One hollow shaft takes the focus knobs' motion to the gear train of a microscope stage. Design that shaft. Positions run along its axis from the middle of the stand, left positive.

- Bearings: two fixed bushes, bore 9.5 mm, from 93.5 to 102.9 on each side. Their inner ends also take end thrust.
- It is pushed in lengthwise through a housing tube of 13.25 mm bore.
- It drives a brass wheel of 95 teeth, module 0.5, 6 mm wide, from -12 to -18, at 24:95 and 29.75 mm between centres.
- It is driven by a gear from 103.2 to 105.6. The gear's 9.05 mm bore has two opposite tangs, 2.98 wide, that reach in to 7 mm diameter.
- A separate tube of 6.5 mm turns inside it.
- Torque: 0.23 N m in use, 2 N m when a user forces the stop. One turn moves the stage 12.7 mm, and 2 µm must stay readable.
- 600 a year.

The 13.25 mm housing sets the pinion. At module 0.5, 24 teeth measure 13 mm over the tips, so the teeth can be cut on the shaft itself and still pass through. They are 8 mm long and overlap the wheel by 1 mm at each side.

A forced 2 N m puts 2/0.006 = 333 N on a tooth, or 333/(6 x 0.5 x 0.35) = 317 MPa at its root. Brass would be at its yield point, so the tube is 42CrMo4, turned, hobbed and nitrided.

The body is 10.5 mm outside and 7 inside. In use, the 114 mm between gear and pinion twist by 230 x 114/(80,000 x 958) = 0.0003 rad, which is 0.7 µm at the stage.

The journals are 9.46 mm and ground in one holding, so that they line up. Shoulders 186.8 mm apart leave 0.2 mm of end float between the bushes. The left end steps down to 8.98 mm to seat the gear, and a 3 mm slot across it takes the tangs.

CAD program (FreeCAD, mm):

```python
"""Pinion tube."""

from math import acos, cos, degrees, pi, radians, sin, tan

import FreeCAD as App
import Part
from FreeCAD import Vector


def polar(r, angle, z=0):
    return Vector(r * cos(radians(angle)), r * sin(radians(angle)), z)


HUB_S = 91
HUB_L = 12
SLEEVE_S = 101.5
HUB_FACE = HUB_S + HUB_L
DRIVE_M = 0.5
DRIVE_PINION = 24
WHEEL_Y = 12
WHEEL_W = 6
GEAR_STEP = 2.8
TANG_W = 3
BUSH_L = 8
BUSH_BORE = 9.5
TUBE_BORE = 7
BACKLASH = 0.08  # of the module, off each tooth


def turned(profile):
    """Revolves (r, z) points about z."""
    points = [Vector(r, 0, z) for r, z in profile]
    face = Part.Face(Part.makePolygon(points + points[:1]))
    return face.revolve(Vector(0, 0, 0), Vector(0, 0, 1), 360)


def toothed(module, teeth, z):
    """Involute spur teeth of 20 degrees; one tooth points along +x."""
    pitch_r = module * teeth / 2
    base_r, root_r, tip_r = pitch_r * cos(radians(20)), pitch_r - module * 1.25, pitch_r + module

    def roll(r):
        return tan(acos(base_r / r)) - acos(base_r / r)

    def half(r):
        return degrees((pi / 2 - BACKLASH) / teeth + roll(pitch_r) - roll(max(r, base_r)))

    def corner(k, side, r):
        return polar(r, k * 360 / teeth + side * half(r), z)

    low_r = max(base_r, root_r)
    mid_r = (low_r + tip_r) / 2
    edges = []
    for k in range(teeth):
        if low_r > root_r:
            edges.append(Part.makeLine(corner(k, -1, root_r), corner(k, -1, low_r)))
        edges.append(Part.Arc(corner(k, -1, low_r), corner(k, -1, mid_r), corner(k, -1, tip_r)).toShape())
        edges.append(Part.makeLine(corner(k, -1, tip_r), corner(k, 1, tip_r)))
        edges.append(Part.Arc(corner(k, 1, tip_r), corner(k, 1, mid_r), corner(k, 1, low_r)).toShape())
        if low_r > root_r:
            edges.append(Part.makeLine(corner(k, 1, low_r), corner(k, 1, root_r)))
        edges.append(Part.makeLine(corner(k, 1, root_r), corner((k + 1) % teeth, -1, root_r)))
    return Part.Face(Part.Wire(edges))


TANG_SLOT = (-4.5, 4.5, -TANG_W / 2, TANG_W / 2, HUB_FACE + 0.2, HUB_FACE + GEAR_STEP - 0.2)
PINION_TEETH = (-WHEEL_Y - WHEEL_W - 1, 1 - WHEEL_Y)

shoulder, journal = SLEEVE_S - BUSH_L - 0.1, BUSH_BORE / 2 - 0.02
x0, x1, y0, y1, seat, end = TANG_SLOT

tube = turned([(0, -HUB_FACE), (journal - 0.3, -HUB_FACE), (journal, 0.3 - HUB_FACE), (journal, -shoulder),
               (5.25, -shoulder), (5.25, shoulder), (journal, shoulder), (journal, seat),
               (4.49, seat), (4.49, end - 0.2), (4.29, end), (0, end)])
pinion = toothed(DRIVE_M, DRIVE_PINION, PINION_TEETH[0]).extrude(Vector(0, 0, PINION_TEETH[1] - PINION_TEETH[0]))
bore = Part.makeCylinder(TUBE_BORE / 2, end + HUB_FACE, Vector(0, 0, -HUB_FACE))
slot = Part.makeBox(x1 - x0, y1 - y0, end - seat, Vector(x0, y0, seat))

result = tube.fuse(pinion).removeSplitter().cut(bore).cut(slot).removeSplitter()
Part.show(result)
```
